In a ball launcher a finger pushes 40 mm balls one by one, up to 170 a minute, into the foot of a rising channel, and this part must let each ball pass and then keep the queue above, ten balls or 0.26 N, from falling back. It is held by a 2.9 mm screw with a 5.5 mm head, which is the datum; a key 3.1 mm wide and 1.5 mm high stands 3.9 to 9.1 mm from it, on a line that rises at 28 degrees toward the channel. That line meets the channel's near wall about 19 mm from the screw; this wall is an arc of 80.4 mm radius about a point 65.4 mm above the screw and 40.4 mm to the side away from the channel. The channel is 42 mm wide there, and the balls' middle lies 2 mm behind the seat; the drive can spare a newton at most, and 5,000 are needed a year.

A ball must bend it aside easily, some 170 times a minute, so I choose a long leg of thin wire: 0.6 mm stainless spring steel, bent as a hairpin. The half-turn eye is 3.2 mm wide inside, passes the screw and lies wholly under its head. The 9 mm tail and the leg run on either side of the key, so the spring can't turn about the screw.

The leg is 43 mm long. Its tip stands about 8.5 mm inside the channel, which leaves 33.5 mm, less than a ball. To pass, a ball moves the tip by about 8 mm. With a stiffness of 3EI/L³ = 0.046 N/mm that takes some 0.37 N and puts about 750 MPa in the wire at the eye, which spring-hard 301 bears. The leg points up the channel, so a ball that sinks back meets its end and presses almost straight along it, with about 0.3 N under the whole queue; as a strut the leg buckles only at π²EI/4L² = 1.6 N. A ball that lies against the far wall presses some 5 degrees to the side away from the key, though, so the hold rests on friction: 0.1 at the tip and at the wall is enough, and steel and plastic on a ball give about 0.2. If the tip slips, the queue comes down, so this is to be tried with ten balls, new and worn, before the springs are ordered.

The part in build123d (millimetres):

```python
"""Check spring."""

import math
from build123d import *

CHECK_WIRE = 0.6
CHECK_EYE = 1.9
CHECK_LEG = 43
CHECK_WAY = 152
CHECK_TAIL = 9


def polar(radius, angle, start=(0, 0)):
    return (start[0] + radius * math.cos(math.radians(angle)), start[1] + radius * math.sin(math.radians(angle)))


def check_spring_path():
    """A tail along the key, an eye under the screw and a long leg that leans into the channel."""
    with BuildLine() as path:
        tail = PolarLine(polar(CHECK_TAIL, CHECK_WAY, polar(CHECK_EYE, CHECK_WAY + 90)), CHECK_TAIL, CHECK_WAY + 180)
        eye = JernArc(tail @ 1, tail % 1, CHECK_EYE, 180)
        PolarLine(eye @ 1, CHECK_LEG, direction=eye % 1)
    return path.wire()


path = check_spring_path()
d = CHECK_WIRE

with BuildPart() as wire:
    with BuildSketch(Plane(path @ 0, z_dir=path % 0)):
        Circle(d / 2)
    sweep(path=path)

result = wire.part
```
